When an injection mould closes, four pillars must line up its halves before anything else touches. Each is pressed from below into a 26 mm bore through a 100 mm plate, whose underside has a counterbore 32 mm wide and 8.05 mm deep for a head and is then covered by a spacer, and enters a 26 H7 bush that starts at the plate's top face. Other pins engage 78 mm before the mould is shut, so the pillar must already be guiding at full diameter by then; it slides in greased steel at every 30 second cycle, and 40 are needed a year.

Wear at every cycle calls for a hard skin, and the knocks of closing for a tough core. I turn the pillar from 16MnCr5, case-harden it and grind it; a 60 degree centre in the nose supports it on the grinder.

It is 190 mm long and stands 90 mm out. The last 4 mm are a rounded nose that finds the bush, which leaves 86 mm at full diameter, 8 mm ahead of the other pins.

The pressed length is 26.02 mm, for a light interference. Just below the plate's top face it tapers to 25.98 mm, which runs in the H7 bush with 0.02 to 0.04 mm of play. A 31 x 8 mm head at the back is trapped between plate and spacer, so the pillar can't be drawn out as the mould opens. An undercut beneath the head gives the grinding wheel its run-out, and two grooves, 30 and 60 mm above the plate, hold grease.

The model, in FreeCAD:

```python
"""Guide pillar."""

from math import radians, sqrt, tan

import FreeCAD as App
import Part
from FreeCAD import Vector

FIT = 0.02
TIGHT = 0.02
RELIEF = 0.5  # radius of the grease grooves and of the undercut beneath the head
CORE_T = 100
PILLAR_D, PILLAR_OUT, PILLAR_NOSE, PILLAR_CENTRE = 26, 90, 4, 4  # for the fixed half's 26 H7 guide bushes
PILLAR_HEAD_D, PILLAR_HEAD_T = 31, 8
PILLAR_GROOVES = [30, 60]

PILLAR_L = CORE_T + PILLAR_OUT

tight_r = (PILLAR_D + TIGHT) / 2
fit_r = (PILLAR_D - FIT) / 2
nose_mid = PILLAR_NOSE * (1 - sqrt(0.5))
centre_depth = PILLAR_CENTRE / 2 / tan(radians(30))

# Half section, with the undercut beneath the head, the rounded nose and the centre
head = Part.makePolygon([
    Vector(0, 0, 0),
    Vector(PILLAR_HEAD_D / 2, 0, 0),
    Vector(PILLAR_HEAD_D / 2, 0, PILLAR_HEAD_T),
    Vector(tight_r, 0, PILLAR_HEAD_T),
])
undercut = Part.Arc(
    Vector(tight_r, 0, PILLAR_HEAD_T),
    Vector(tight_r - RELIEF, 0, PILLAR_HEAD_T + RELIEF),
    Vector(tight_r, 0, PILLAR_HEAD_T + 2 * RELIEF),
).toShape()
shank = Part.makePolygon([
    Vector(tight_r, 0, PILLAR_HEAD_T + 2 * RELIEF),
    Vector(tight_r, 0, CORE_T - 2),
    Vector(fit_r, 0, CORE_T),
    Vector(fit_r, 0, PILLAR_L - PILLAR_NOSE),
])
nose = Part.Arc(
    Vector(fit_r, 0, PILLAR_L - PILLAR_NOSE),
    Vector(fit_r - nose_mid, 0, PILLAR_L - nose_mid),
    Vector(fit_r - PILLAR_NOSE, 0, PILLAR_L),
).toShape()
centre = Part.makePolygon([
    Vector(fit_r - PILLAR_NOSE, 0, PILLAR_L),
    Vector(PILLAR_CENTRE / 2, 0, PILLAR_L),
    Vector(0, 0, PILLAR_L - centre_depth),
    Vector(0, 0, 0),
])
section = Part.Face(Part.Wire(head.Edges + [undercut] + shank.Edges + [nose] + centre.Edges))
pillar = section.revolve(Vector(0, 0, 0), Vector(0, 0, 1), 360)

# Grease grooves
for z in PILLAR_GROOVES:
    groove = Part.makeTorus(PILLAR_D / 2, RELIEF, Vector(0, 0, CORE_T + z))
    pillar = pillar.cut(groove)

result = pillar
Part.show(result)
```
